Two of these join a lifter's head to the yoke above it. A fitter pulls them by hand to hang the head on a crane instead. Measure from the outer face of the yoke cheek where the part goes in.

- Yoke cheeks, 12 mm thick: 0–12 and 162–174 mm.
- Head plates, 10 mm thick: 13–23 and 151–161 mm.
- All four have 25 mm holes.
- A bought 6 mm linch pin, whose shank is 5.8 mm thick, secures the far end.
- A handle of 6 mm steel wire is welded on at the near end. Its two ends face each other, 36 mm apart, across the part's axis.
- The two parts sit 180 mm apart. Together they carry 6.3 kN and a moment of 1.7 kN·m, so the worse one takes 12.6 kN.
- Mud and rain must not make it stick.
- Yearly need: 80.

Half of 12.6 kN passes from plate to cheek on each side, between centres 12 mm apart: 6.3 kN × 12 mm = 76 N·m. On a 24.55 mm shank that is 52 MPa, so plain S355 is strong enough. It also welds readily, which the wire handle needs. The pin is turned between chuck and centre and cross drilled. It is zinc plated only after the handle is welded on, because welding would burn off the zinc and give off harmful fumes.

The shank is 0.45 mm smaller than its holes, so it still slides when dirty, and a 3 mm chamfer helps it find four holes in a row.

The 36 mm head stops against the first cheek and fits between the handle's ends. It is 12 mm long, which leaves 3 mm beside the wire for the weld on the cheek's side, and 2 mm on the outer side, up to the head's 1 mm chamfer.

The linch pin's 6 mm hole is centred at 177.5 mm, so its edge lies 0.5 mm beyond the far cheek. The shank ends 12 mm beyond the hole's centre.

CAD program (CadQuery, mm):

```python
"""Coupling pin; z = 0 is the outer face of the first cheek, and the shank runs from there toward -z."""

import cadquery as cq

LARGE_PIN = 25
PIN_PLAY = 0.15
CHEEK_T = 12
COUPLING_HEAD_D = 36
COUPLING_HEAD_L = 12
LINCH_D = 6
COLUMN_GAP = 128
COLUMN_T = 10
COLUMN_W = COLUMN_GAP + 2 * COLUMN_T

YOKE_W = COLUMN_W + 2 + 2 * CHEEK_T
LINCH_AT = YOKE_W + 3.5

shank, end = LARGE_PIN - 3 * PIN_PLAY, -LINCH_AT - 12

head = cq.Workplane("XY").circle(COUPLING_HEAD_D / 2).extrude(COUPLING_HEAD_L).faces(">Z").edges().chamfer(1)
part = cq.Workplane("XY").circle(shank / 2).extrude(end).faces("<Z").edges().chamfer(3).union(head)
linch_hole = cq.Workplane("YZ", origin=(0, 0, -LINCH_AT)).circle(LINCH_D / 2).extrude(shank, both=True)

result = part.cut(linch_hole)
```
